The tail of an unmanned aircraft plugs into two boom tubes and is drawn tight by a hand-turned nut on each. Needed is the fixed half of that coupling, on the end of a carbon tube of 28 mm outside; the boom's skin begins 50 mm ahead of the tube's end. All lengths run forward from that end. The nut has an M34 × 1.5 thread that grips the first 8 mm, then a plain skirt of 34.5 bore up to 14 mm. A 32 × 1.5 O-ring under the skirt is to keep the nut from shaking loose. The nut pulls a 30 mm collar on the tail's tube against the end face, with up to 1 kN. Bending stays in the tubes. The joint is out in the weather and opened for each transport; 240 a year.

A round part with a thread is turned, here from 6061-T6 tube in one chucking, so bore, thread and end face run true. It is then anodised for weather and glue.

It is 34 mm outside and 28.05 inside, and bonded on the carbon tube. The length of 49.5 fills the bare tube and leaves 0.5 before the skin. The bond has π × 28 × 49.5 = 4,350 mm², so 1 kN loads it with only 0.23 MPa.

The thread runs 9.5 mm from the end, a little more than the nut grips. Behind it a groove, 2 wide and 32 in diameter, holds the O-ring 11.5 from the end, under the skirt. The gap there is 1.25 mm, which squeezes the 1.5 mm ring by a sixth, and its friction holds the nut.

Under the groove 2 mm of wall remains, which sees about 5 MPa. A chamfer at the end starts the nut.

The model, in CadQuery:

```python
"""Coupling sleeve. z = 0 is the tube's end and forward is -z; BOOM_END and STUB_END are places along the aircraft, forward positive."""

import cadquery as cq

BOOM_END = -728
STUB_D = 28
STUB_END = -778
SLEEVE_D = 34
GROOVE_Z = -11.5
GROOVE_W = 2
GROOVE_D = 32
SLEEVE_L = BOOM_END - STUB_END - 0.5
SLEEVE = [(STUB_D / 2 + 0.025, -SLEEVE_L), (SLEEVE_D / 2 - 0.5, -SLEEVE_L), (SLEEVE_D / 2, 0.5 - SLEEVE_L),
          *((d / 2, GROOVE_Z + s * GROOVE_W / 2) for d, s in ((SLEEVE_D, -1), (GROOVE_D, -1), (GROOVE_D, 1), (SLEEVE_D, 1))), (SLEEVE_D / 2, -1), (SLEEVE_D / 2 - 1, 0), (STUB_D / 2 + 0.025, 0)]

result = cq.Workplane("XZ").polyline(SLEEVE).close().revolve(360, (0, 0, 0), (0, 1, 0))
```
